- Passes a gearmotor's torque to the large gear that swings a robot's climbing levers.
- Datum: the gearmotor's front face, distances along its shaft.
- Shaft: 6 mm, running through to a support whose face stands at 19 mm. A 2 mm key lies from 4 to 14 mm.
- Mating gear: module 1, 36 teeth, 20 degree pressure angle, 8 mm wide from 8 to 16 mm; centres 27 mm apart. The ratio must be 2:1.
- Discs 32 mm across lie against both faces of that gear, on its axis.
- Load: 8 N m at the large gear, where a clutch slips. That is 444 N at the teeth. Both directions, about 35 rpm.
- A dry friction clutch is close by, so grease is not allowed.
- One per robot, 100 a year.

The ratio and centres fix 18 teeth of module 1, just above the 17 at which a 20 degree tooth starts to be undercut. The tip circle is 20 mm, which clears the 32 mm discs by 1 mm.

The teeth are 9 mm wide and overlap the gear by 0.5 mm at each side, so small errors along the shaft cost no contact. Bending at the root is 444 / (8 x 1 x 0.308) = 180 MPa. Without grease, wear matters more than strength, so I use 16MnCr5, hobbed and case-hardened, and the teeth run on a dry lacquer.

A 14 mm hub, 6 mm long, faces the motor. It holds an M3 set screw that stops the pinion sliding; the key carries the torque. The keyway is broached under a tooth, which leaves 3.7 mm of steel above it to the root circle. The bore is ground after hardening.

The model, in CadQuery:

```python
"""Pinion. z = 0 is its toothed end, 16.5 mm from the gearmotor's face, and z runs back toward the motor."""

import math
import cadquery as cq

LEAD_IN = 0.4
MOTOR_SHAFT_D = 6
MODULE = 1
PINION_TEETH = 18
BACKLASH = 0.1
PINION_W = 9
PINION_HUB_D = 14
PINION_HUB_L = 6
KEY = 2


def polar(r, angle):
    return r * math.cos(math.radians(angle)), r * math.sin(math.radians(angle))


def gear_outline(teeth):
    """Involute teeth of 20 degrees, the first on +x."""
    pitch = MODULE * teeth / 2
    base, root, tip = pitch * math.cos(math.radians(20)), pitch - 1.25 * MODULE, pitch + MODULE
    involute = lambda r: math.tan(math.acos(base / r)) - math.acos(base / r)
    half = lambda r: math.degrees((math.pi * MODULE / 2 - BACKLASH) / (2 * pitch) + involute(pitch) - involute(max(r, base)))
    radii = [root, (root + pitch) / 2, pitch - 0.3, pitch + 0.3, tip]
    outline = cq.Workplane("XY").moveTo(*polar(root, -half(root)))
    for k in range(teeth):
        middle, following = 360 * k / teeth, 360 * (k + 1) / teeth
        outline = (
            outline
            .spline([polar(r, middle - half(r)) for r in radii[1:]], includeCurrent=True)
            .threePointArc(polar(tip, middle), polar(tip, middle + half(tip)))
            .spline([polar(r, middle + half(r)) for r in radii[-2::-1]], includeCurrent=True)
            .threePointArc(polar(root, (middle + following) / 2), polar(root, following - half(root)))
        )
    return outline.close()


hub = (
    cq.Workplane("XY", origin=(0, 0, PINION_W))
    .circle(PINION_HUB_D / 2)
    .extrude(PINION_HUB_L)
    .faces(">Z").edges().chamfer(LEAD_IN)
)
keyway = cq.Workplane("XY").box(MOTOR_SHAFT_D / 2 + KEY / 2, KEY, PINION_W + PINION_HUB_L, centered=(False, True, False))  # DIN 6885
set_screw = (  # M3 set screw
    cq.Workplane("YZ", origin=(0, 0, PINION_W + PINION_HUB_L / 2))
    .circle(3 / 2)
    .extrude(-PINION_HUB_D)
)

pinion = (
    gear_outline(PINION_TEETH)
    .extrude(PINION_W)
    .union(hub)
    .faces("<Z").workplane(origin=(0, 0, 0))
    .hole(MOTOR_SHAFT_D)
    .faces("<Z").edges(cq.selectors.RadiusNthSelector(0)).chamfer(0.3)
    .cut(keyway)
    .cut(set_screw)
)

result = pinion
```
